The tip wheel of a robot's flipper has to slide to tension its track. This part carries the wheel's fork and slides in the arm. All lengths run along the arm from the flipper's pivot.

- The tip wheel, 43 mm in radius, turns at 228 mm.
- Two arm plates, 30 mm apart inside and 5 mm thick, end at 168 mm. Three M4 clamp screws go through slots in each, at 163 mm: one in the middle, the others 12.5 mm to either side.
- Between the plates, plastic guides leave a notch 40.4 mm wide from 140 to 175 mm.
- The fork's two plates lie 40 mm apart inside. Each has two M4 screws at 182 mm, 15 mm either side of the middle.
- An M6 rod on the centre line pushes the part outward; it needs 11 mm of thread.
- It must be able to go back 10 mm to free the track.
- A shock puts up to 526 N across the tip. Mud and grit. Forty a year.

The arm is 30 mm wide inside and the fork 40 mm, so the block has two thicknesses. The tail, from 154 to 178 mm, is 30 mm thick and slides between the arm plates. The head, from 178 to 187 mm, is 40 mm thick and carries the fork. The step lies exactly 10 mm beyond the arm's end, which is the travel needed for changing a track.

The shock bends the joint with 526 × (228 − 163) = 34 N m. Six M4 screws at about 2.2 kN each, with a friction of 0.2, hold 22 N m. The notch must take the rest, so the block is 40 mm wide and fits it with 0.2 mm to each side.

A scoop of 44.5 mm radius in the head clears the wheel by 1.5 mm. The M4 threads are 9 mm deep. The M6 thread for the rod enters the tail's end, 12 mm deep.

I mill it from 6061 in three set-ups. Powder coating is masked where faces slide.

The part in OpenSCAD (millimetres):

```openscad
/* Fork block. Its tail slides between the arm plates, in the guide plates' notch; its head carries the fork plates. */

$fn = 96;

FLIPPER_LENGTH = 228;
LEFT = -1;
RIGHT = 1;
SIDES = [LEFT, RIGHT];
PITCH = [[3, 0.5], [4, 0.7], [5, 0.8], [6, 1], [16, 2]];
BLOCK_TAP = [4, 9];
TIP_R = 43;
GROOVE = 15;
GUIDE_T = 7.5;
ARM_T = 5;
CORE_HALF = GROOVE / 2 + GUIDE_T;
ARM_HALF = CORE_HALF + ARM_T;
WINDOW_U = [130, 154];
ARM_END = 168;
FORK_BACK = 10;
CLAMP_U = 163;
CLAMP_V = 12.5;
FORK_U = [ARM_END + FORK_BACK, 187];
FORK_V = 20;
FORK_SCREW_U = 182;
FORK_SCREW_V = 15;
ROD_SEAT = 11;

CLAMP_SCREWS = [for (k = [-1, 0, 1]) [CLAMP_U, CLAMP_V * k]];
FORK_SCREWS = [for (s = SIDES) [FORK_SCREW_U, s * FORK_SCREW_V]];

eps = 0.01;

module chamfered_box(x0, x1, y0, y1, size) {
    hull() {
        translate([x0 + size, y0]) square([x1 - x0 - 2 * size, y1 - y0]);
        translate([x0, y0 + size]) square([x1 - x0, y1 - y0 - 2 * size]);
    }
}

// Blind threads, drilled three pitches deeper.
module tapped(d, depth) {
    pitch = lookup(d, PITCH);
    core = (d - pitch) / 2;
    deep = depth + 3 * pitch;
    rotate_extrude()
        polygon([
            [0, eps], [d / 2, eps], [d / 2, -depth], [core, -depth],
            [core, -deep], [0, -deep - 0.6 * core]
        ]);
}

module block() {
    difference() {
        linear_extrude(height = 2 * ARM_HALF, center = true)
            difference() {
                chamfered_box(WINDOW_U[1], FORK_U[1], -FORK_V, FORK_V, 0.5);
                translate([FLIPPER_LENGTH, 0]) circle(d = 2 * TIP_R + 3, $fn = 360);
            }

        for (s = SIDES)
            mirror([0, 0, s == LEFT ? 1 : 0]) {
                translate([WINDOW_U[1] - eps, -FORK_V - eps, CORE_HALF])
                    cube([FORK_U[0] - WINDOW_U[1] + eps, 2 * (FORK_V + eps), ARM_T + eps]);
                for (p = CLAMP_SCREWS)
                    translate([p[0], p[1], CORE_HALF]) tapped(BLOCK_TAP[0], BLOCK_TAP[1]);
                for (p = FORK_SCREWS)
                    translate([p[0], p[1], ARM_HALF]) tapped(BLOCK_TAP[0], BLOCK_TAP[1]);
            }

        translate([WINDOW_U[1], 0, 0])
            rotate([0, -90, 0])
                tapped(6, ROD_SEAT + 1);
    }
}

block();
```
